In a battery drawer, one AAA cell presses its plus pole against a plastic wall. This contact covers the wall there and passes up to 0.9 A to a wire-ended fuse, soldered on behind.

Datum: middle of the wall's top edge. The wall is 2.0 mm thick at the top, thickens to about 2.25 mm at 6.5 mm depth, and has a rounded top of 0.9 mm radius. The pole, 3.7 mm across, is centred 3.75 mm below the top and pushes with about 2 N. The fuse's wire meets the other side 5 mm below the top. On that side two plastic cheeks stand 4.1 mm apart, centred on the pole.

The contact goes on from above by hand, with no screws or glue, and must stay put when cells are changed. Make it for 3,000 drawers a year.

A strip bent over the wall like a saddle serves both sides with one piece. Spring steel, 0.2 mm thick, keeps its grip; nickel plating gives a sound contact and takes solder. The blank is laser-cut and bent, as 3,000 a year hardly repay a stamping tool.

The saddle is 4 mm wide, so it covers the 3.7 mm pole, and its legs reach 6.5 mm down, past the pole and the solder joint. The gap between the legs is 2.0 mm. The wall thickens to 2.25 mm and spreads them, so they clamp. An inside bend radius of 0.8 mm is four times the thickness, gentle enough for hard strip.

The back leg ends in two barbs that stand out 0.3 mm on each side. At 4.6 mm across they bite into the cheeks, 4.1 mm apart, and resist being pulled up.

The model, in OpenSCAD:

```openscad
// Plus contact. A strip bent over its wall, whose top is at the origin; two barbs hold its back leg.

$fn = 96;

STRIP = 0.2;
CLIP_BEND = 0.8;
CLIP_GAP = 2;
CLIP_WIDE = 4;
CLIP_LEG = 6.5;
CLIP_BARB = [0.3, 1.5];

module span(x0, x1, y0, y1) {
    translate([x0, y0]) square([x1 - x0, y1 - y0]);
}

// Rounded outline of the bend, grown outwards from the wall
module bend(grow) {
    r = CLIP_BEND + grow;
    x = CLIP_GAP / 2 + grow;
    offset(r = r) span(-x + r, x - r, grow - 20 + r, grow - r);
}

module strip_profile() {
    intersection() {
        difference() {
            bend(STRIP);
            bend(0);
        }
        span(-2, 2, -CLIP_LEG, 1);
    }
}

module barbs() {
    low = CLIP_WIDE / 2;
    high = low + CLIP_BARB[0];
    polygon([
        [low, -CLIP_LEG],
        [high, CLIP_BARB[1] - CLIP_LEG],
        [-high, CLIP_BARB[1] - CLIP_LEG],
        [-low, -CLIP_LEG]
    ]);
}

union() {
    rotate([90, 0, 0])
        linear_extrude(height = CLIP_WIDE, center = true)
            strip_profile();
    translate([CLIP_GAP / 2, 0, 0])
        rotate([90, 0, 90])
            linear_extrude(height = STRIP)
                barbs();
}
```
